Six identical supports are screwed to a robot's base plate: four carry a deck with circuit boards, and two carry a strap that holds down a 6 kg battery. Deck and strap both lie 174 mm above the supports' feet. M5 countersunk screws come up from below and reach in by up to 12 mm; M5 screws from above reach in by up to 10 mm, and those of the strap are undone at each battery change. At the strap, the battery's end is 7.5 mm from the support's axis, and in a knock it may lean on the support with 60 N at half height. Dry, indoors. With 150 robots a year, 900 are needed.

A plain round post with a thread in each end is the quickest thing a lathe makes: 12 mm bright bar is bought to size, so only the ends are worked. Each is faced, chamfered 0.5 mm and tapped M5, 16 mm deep, which takes the longest screw with room to spare. Both ends are alike, so it can't be fitted upside down.

The diameter leaves 1.5 mm to the battery. If the battery leans on it with 60 N at 87 mm, the foot bends with 5.2 N m; across the tapped end, with a section modulus of 164 mm³, that is 32 MPa, far below what 6061-T6 bears. Aluminium needs no coating in a dry place. The strap's thread is undone again and again, and some 9 mm of engagement keeps it from wearing out early.

The model, in CadQuery:

```python
"""Pillar."""

import cadquery as cq

BATTERY = (181, 77, 167)
CUSHION_ROOM = 7
PILLAR_D = 12
PILLAR_L = BATTERY[2] + CUSHION_ROOM

CHAMFER, TAP_DEEP = 0.5, 16

result = (
    cq.Workplane("XY")
    .circle(PILLAR_D / 2)
    .extrude(PILLAR_L)
    .faces("<Z or >Z")
    .edges()
    .chamfer(CHAMFER)
    # blind tapped holes on its axis
    .faces("<Z")
    .workplane(origin=(0, 0, 0))
    .hole(5, TAP_DEEP)
    .faces(">Z")
    .workplane(origin=(0, 0, PILLAR_L))
    .hole(5, TAP_DEEP)
)
```
